Design the part that holds a 1 mm glass slide on a microscope stage, pressing with about 1 N. It is clamped by an M3 screw on top of a 6 mm post, 8 mm above the stage, and has to touch the stage about 75 mm from the post's axis. Slides are pushed under it from the front, and users lift the tip by up to 5 mm. It touches samples and is wiped with alcohol; 10,000 a year.

The blade has to be a spring, stay clean and cost little, which points to stainless 301 spring strip, blanked and bent in dies. The strip is 0.61 mm thick.

From a flat round the 3.2 mm screw hole the blade dips 7 degrees over a 68 mm run, which brings it from the post down to the stage. That is its shape in place. Free, it is bent 2.5 degrees steeper, so the tip is pushed up 3 mm when fitted. At 3EI/L³ = 0.33 N/mm that gives 1 N on the bare stage. A 1 mm slide pushes the tip up 4 mm in all, which gives 1.3 N, still about what is asked.

The width tapers from 11 to 6 mm, which spreads the bending along the leaf. Lifted 5 mm off the stage, the root sees about 2.6 N x 68 mm / 0.68 mm³ = 260 MPa, low for spring-hard strip. The end turns up at 35 degrees, so a slide's edge rides under it. The bends have a 5 mm inside radius, eight thicknesses, so hard strip does not crack.

The model, in build123d:

```python
"""Clip blade in its fitted shape. The origin is on the post's axis at the post's top, 8 mm above the stage."""

from math import cos, radians, sin
from build123d import *

BLADE_T, BLADE_R, BLADE_HOLE, BLADE_W, BLADE_TIP_W = 0.61, 5, 3.2, 11, 6
BLADE_FLAT, BLADE_RUN, BLADE_TOE, BLADE_DIP, BLADE_RISE = 7.5, 68, 3.5, 7, 35
POST_H = 8

dip, rise, end = radians(BLADE_DIP), radians(BLADE_RISE), BLADE_FLAT + BLADE_RUN + BLADE_TOE
knee = Vector(BLADE_FLAT, BLADE_T / 2)
heel = knee + Vector(cos(dip), -sin(dip)) * BLADE_RUN
with BuildPart() as blade:
    with BuildSketch(Plane.XZ):
        with BuildLine():
            FilletPolyline((-BLADE_W / 2, knee.Y), knee, heel, heel + Vector(cos(rise), sin(rise)) * BLADE_TOE, radius=BLADE_R + BLADE_T / 2)
        trace(line_width=BLADE_T)
    extrude(amount=BLADE_W, both=True)
    with BuildSketch():
        Polygon((0, 0), (end, 0), (end, BLADE_TIP_W / 2), (BLADE_FLAT, BLADE_W / 2), (0, BLADE_W / 2), align=None)
        mirror(about=Plane.XZ)
        Circle(BLADE_W / 2)
        Circle(BLADE_HOLE / 2, mode=Mode.SUBTRACT)
    extrude(amount=2 * POST_H, both=True, mode=Mode.INTERSECT)

result = blade.part
```
